A pool robot's hull must drain when it is lifted out, yet stay shut while its pump holds up to 0.1 bar of suction inside. The drain is a barred window in the 3 mm wall round the rear roller, and this part closes it from the roller's side. Measured from the roller's axis, that face is an arc of 52 mm radius from above the axis round to its front, then runs down almost straight to 21 mm below the axis. There are 16 openings, each about 17 mm wide and 21 mm high, in two rows from 14 mm below to 32 mm above the axis, and over 84 mm to each side of the middle. Six vertical 4.4 mm holes lie 24.4 mm in front of the axis, at 10.75, 53.75 and 75.25 mm to each side. The roller's fins sweep a radius of 48 mm. Pool water, 5 to 45 °C; 100,000 a year.

Suction has to press the flap onto the window, and water from inside has to push it open, so it is a soft sheet held along its top edge only. EPDM stands chlorine and sun. It is pressed in the wall's own curve, so it lies shut without a spring.

The sheet is 1.5 mm thick, which leaves 2.5 mm to the roller's fins. At 0.1 bar each opening puts 17 x 21 x 0.01 = 3.6 N on it, carried by the bars around. It is 178 mm wide and laps the openings by 5 mm at the sides and below.

Six 4.4 mm plugs go through the holes. Their heads are about 6 mm across, which holds them once they are through. A head that ended there would be 5.8 mm across at its top, 1.4 mm more than the hole, with nothing to grip from inside the hull. So a cone, 4 mm high, narrows each head to a 3 mm tail, 15 mm long. About 12 mm of the tail stands inside the hull when the cone meets the hole. The plug is wetted with soapy water and pulled through by its tail, which is then cut off above the cone. All plugs stand upright although the wall slopes, so the press opens in one direction and the heads strip out of the mould.

CAD program (FreeCAD, mm):

```python
"""Drain flap. Lies on the roller tunnel's barred window, held along its top edge by six plugs.
The roller's axis runs along y at x = 181, z = 37.5; the robot's front is toward -x, and z points up."""

import FreeCAD as App
import Part
from FreeCAD import Vector
from math import acos, cos, degrees, radians, sin, tan

WALL = 3
REAR_AXLE = (181, 37.5)
FLOOR_Z = 16
ROLLER_TUNNEL_R = 52
STUD_D = 4.4
DRAIN_PITCH = 21.5
DRAIN_STUD_ANGLE = 118
CONE_H, TAIL_D, TAIL_L = 4, 3, 15  # on each plug's head; the tail is pulled from inside the hull, then cut off


def polar(r, angle, centre=(0, 0)):
    return centre[0] + r * cos(radians(angle)), centre[1] + r * sin(radians(angle))


def lean(length, draft):
    return length * tan(radians(draft))


def tunnel(axle, r, half=200):
    """The room round a roller: an arc about its axle, open downward and toward the end of the robot."""
    x, z = polar(r / cos(radians(44)), 90 + 44, axle)
    side, middle, top = [Vector(u, -half, v) for u, v in (polar(r, angle, axle) for angle in (178, 134, 90))]
    arc = Part.Arc(side, middle, top).toShape()
    lines = Part.makePolygon([top, Vector(280, -half, z), Vector(280, -half, -30), Vector(x - lean(z + 30, 2), -half, -30), side])
    return Part.Face(Part.Wire([arc, *lines.Edges])).extrude(Vector(0, 2 * half, 0))


def drain_studs():
    return [(polar(ROLLER_TUNNEL_R, DRAIN_STUD_ANGLE, REAR_AXLE)[0], k * DRAIN_PITCH) for k in (-3.5, -2.5, -0.5, 0.5, 2.5, 3.5)]


half = 4 * DRAIN_PITCH + 3
tip = polar(ROLLER_TUNNEL_R + WALL, 180 - degrees(acos((REAR_AXLE[0] - drain_studs()[0][0]) / (ROLLER_TUNNEL_R + WALL))), REAR_AXLE)
head_top = tip[1] + 3.4

stud = Part.makeCylinder(STUD_D / 2, tip[1] + 1 - 80, Vector(0, 0, 80))
head = Part.makeCone(3.3, 2.9, head_top - 83, Vector(0, 0, 83)).multiFuse([
    Part.makeCone(2.9, TAIL_D / 2, CONE_H, Vector(0, 0, head_top)),
    Part.makeCylinder(TAIL_D / 2, TAIL_L, Vector(0, 0, head_top + CONE_H)),
])
# the seams stay clear of the shallow crossing on the +x side
turn = App.Rotation(Vector(0, 0, 1), degrees(1))
studs, heads = [], []
for x, y in drain_studs():
    place = App.Placement(Vector(x, y, 0), turn).toMatrix()
    studs.append(stud.transformed(place))
    heads.append(head.transformed(place).cut(tunnel(REAR_AXLE, ROLLER_TUNNEL_R + WALL)))

window = Part.makeBox(tip[0] + 8 - 100, 400, 100 - (FLOOR_Z + 2), Vector(100, -200, FLOOR_Z + 2))
flap = tunnel(REAR_AXLE, ROLLER_TUNNEL_R, half).common(window)
flap = flap.multiFuse(studs).removeSplitter()
flap = flap.multiFuse(heads).removeSplitter()
flap = flap.cut(tunnel(REAR_AXLE, ROLLER_TUNNEL_R - 1.5))

result = flap
Part.show(result)
```
